In a small servo's train this gear takes the drive from one neighbour and passes it back to another on the same parallel axis, 6.0 mm away, while turning freely on a 1.2 mm brass shaft. Heights count from the 2.6 mm pad that it runs on: the driver, 11 teeth of module 0.2 at 20° and 2.78 mm across, lies from -0.3 to 1.3 mm; the driven wheel, 37 teeth of module 0.25 at 25°, lies from 1.3 to 3.3 mm; and the output gear rests on this one at 3.6 mm with a 3.2 mm hub. At stall it passes 12 mN m, otherwise it runs at about 1,000 rpm, greased, in damp air. Play in the bearings can open the first mesh by some hundredths of a millimetre; 30,000 pieces a year.

The centre distance fixes the teeth: 49 on the wheel and 11 on the pinion. Acetal suits a bore that runs on brass, and it hardly grows in damp air, so the 1.23 mm bore keeps its small play.

Module 0.2 teeth lose contact quickly when bearings let the axes part. I therefore make the wheel's teeth long, with an addendum of 1.15 modules on a profile shifted inward by half a module, which brings it to 10.06 mm across. The wheel is 1.0 mm thick.

The pinion carries 12 mN m / 1.375 mm = 9 N. Its profile is shifted outward by 0.6 modules, which leaves 0.57 mm of rim between roots and bore. It runs on up to 3.6 mm, so that its end face carries the output gear.

Both sets of teeth are moulded in one piece. Three gates enter in wells 0.3 mm deep on the underside, evenly spaced to keep the wheel round, and their stubs stay inside the wells.

CAD program (CadQuery, mm):

```python
"""Second gear."""

import math
import cadquery as cq

LEAD_IN = 0.15  # chamfer of bores, pins and lips
DECK_Z, DECK_T = 14.0, 0.8  # underside and thickness of the gear deck
MESHES = [(0.2, 9, 47), (0.2, 11, 49), (0.25, 11, 37), (0.4, 7, 23)]  # module, pinion, wheel
BACKLASH, SWELL = 0.03, 0.04  # of each mesh, and more on gear 1's nylon wheel, which grows in a damp hull
PROFILES = [(20, 0.5, 0.9, 1.05, 0.3), (20, 0.5, 0.95, 1.15, 0.25), (25, 0.6, 0.83, 1.2, 0.15), (25, 0.4, 0.85, 1.15, 0.15)]
FACE = [0.8, 1.0, 2.0, 3.1]  # of the wheels of gears 1 to 3 and the output gear
FACE_GAP = 0.3
PAD_H = 0.2
GEAR_Z = [DECK_Z + DECK_T + PAD_H + sum(FACE[:k]) + k * FACE_GAP for k in range(len(FACE))]  # undersides
GEAR_TOP = [GEAR_Z[2], GEAR_Z[3], GEAR_Z[3] + FACE[3]]  # gear 3 stands on gear 1, and the output gear on gear 2
RUNNING = 0.03
GATE_CIRCLE, GATE_ANGLES, GATE_WELL_D, GATE_WELL = 4.8, (0, 120, 240), 1.3, 0.3  # the gears' pin gates, and the wells that hide their stubs
POT_SHAFT = 1.2


def polar(r, degrees):
    return r * math.cos(math.radians(degrees)), r * math.sin(math.radians(degrees))


def tip_radius(mesh, pinion):
    (module, small, large), (_, shift, small_tip, large_tip, _) = MESHES[mesh], PROFILES[mesh]
    return module * (small / 2 + shift + small_tip if pinion else large / 2 - shift + large_tip)


def teeth(z, mesh, pinion, toward):
    """The involute outline of a mesh's pinion or wheel. A wheel has a tooth, a pinion a gap, toward its mate."""
    module, count = MESHES[mesh][0], MESHES[mesh][1 if pinion else 2]
    degrees, shift, _, _, root_gap = PROFILES[mesh]
    shift, alpha, pitch = shift if pinion else -shift, math.radians(degrees), 360 / count
    base, tip = module * count / 2 * math.cos(alpha), tip_radius(mesh, pinion)
    root = module * (sum(MESHES[mesh][1:]) / 2 - root_gap) - tip_radius(mesh, not pinion)
    thinning = BACKLASH / 2 + (SWELL if mesh == 0 and not pinion else 0)
    thickness = math.pi / 2 + 2 * shift * math.tan(alpha) - thinning / module
    involute = lambda angle: math.tan(angle) - angle
    pressure = lambda r: math.acos(min(base / r, 1))
    half = lambda r: math.degrees(thickness / count + involute(alpha) - involute(pressure(r)))
    # The root is one full round, tangent to both flanks at the radius heel
    heel = root
    for _ in range(20):
        gap = math.radians(pitch / 2 - half(heel))
        heel = root / math.cos(gap) + heel * math.tan(gap) * math.tan((math.pi / 2 - pressure(heel) - gap) / 2)
    radii = [heel + (tip - heel) * (k / 4) ** 1.5 for k in range(5)]
    first = toward + pinion / 2 * pitch
    outline = cq.Workplane("XY", origin=(0, 0, z)).moveTo(*polar(heel, first - half(heel)))
    for k in range(count):
        middle = first + k * pitch
        outline = (
            outline.spline([polar(r, middle - half(r)) for r in radii[1:]], includeCurrent=True)
            .threePointArc(polar(tip, middle), polar(tip, middle + half(tip)))
            .spline([polar(r, middle + half(r)) for r in radii[-2::-1]], includeCurrent=True)
            .threePointArc(polar(root, middle + pitch / 2), polar(heel, middle + pitch - half(heel)))
        )
    return outline.close()


k = 1
bore = POT_SHAFT

wheel = teeth(0, k, False, 0).extrude(FACE[k])
pinion = teeth(FACE[k], k + 1, True, 0).extrude(GEAR_TOP[k] - GEAR_Z[k] - FACE[k])

well = cq.Solid.makeCone(GATE_WELL_D / 2, GATE_WELL_D / 2 - LEAD_IN, GATE_WELL)
wells = (
    cq.Workplane("XY")
    .pushPoints([polar(GATE_CIRCLE / 2, angle) for angle in GATE_ANGLES])
    .eachpoint(lambda loc: well.moved(loc))
)

result = (
    wheel.union(pinion)
    .cut(wells)
    .faces("<Z")
    .workplane(origin=(0, 0, 0))
    .cskHole(bore + RUNNING, bore + 2 * LEAD_IN, 90)
)
```
